Opposite each of three servo shafts in a desktop arm, a 5 x 8 x 2.5 mm ball bearing turns on this pin, which stands on a 2 mm wall with an M3 thread and is put in last, from outside. The bearing's faces lie 4.1 and 6.6 mm from the wall, its outer ring begins at 7.2 mm diameter, and the thread may be 0.2 mm out of line with the shaft. The pin takes 50 N sideways when a drive stalls, a servo sits 0.5 mm behind the wall, the wall's thread allows a screw pull of 580 N, and 3,000 pins are needed a year.

The thread can't be trusted to lie on the shaft's line, so the pin is a loose sleeve clamped by its screw. A 3.5 mm bore floats 0.25 mm round the M3. The pin settles in the bearing and is then tightened. At a friction of 0.2 the screw's 580 N hold 116 N, against the 50 N asked.

The outside is 4.98 mm, so the bearing slides along it and takes up differences in width. A 6 mm head, 0.8 mm thick, keeps the bearing on with 0.6 mm to spare and stays clear of its outer ring.

At 8 mm long, a stock 10 mm screw fills the wall's 2 mm of thread and stops short of the servo. I turn it from C360 brass, which cuts cleanly at a wall of 0.74 mm. A 0.3 mm chamfer leads it into the bearing.

The part in CadQuery (millimetres):

```python
"""Idler pin. Goes in from outside through the idler, on its screw, and stands on the wall behind the servo.
It floats 0.25 round the screw and is tightened last, so that it settles in line with the servo's shaft; friction then holds 115 N, where a stall of the base asks 50."""

import cadquery as cq

LEAD = 0.3  # chamfer that leads the pin into the bearing
IDLER_BORE = 5.0
PIN_D, PIN_BORE, PIN_L, PIN_HEAD_D, PIN_HEAD_T = IDLER_BORE - 0.02, 3.5, 8.0, 6.0, 0.8  # the bearing slides on it, and so takes up differences in width

pin, head, neck = PIN_D / 2, PIN_HEAD_D / 2, PIN_L - PIN_HEAD_T
sleeve = (
    cq.Workplane("XZ")
    .polyline([(PIN_BORE / 2, 0), (pin - LEAD, 0), (pin, LEAD), (pin, neck), (head, neck), (head, PIN_L), (PIN_BORE / 2, PIN_L)])
    .close()
    .revolve(360, (0, 0), (0, 1))
)

result = sleeve
```
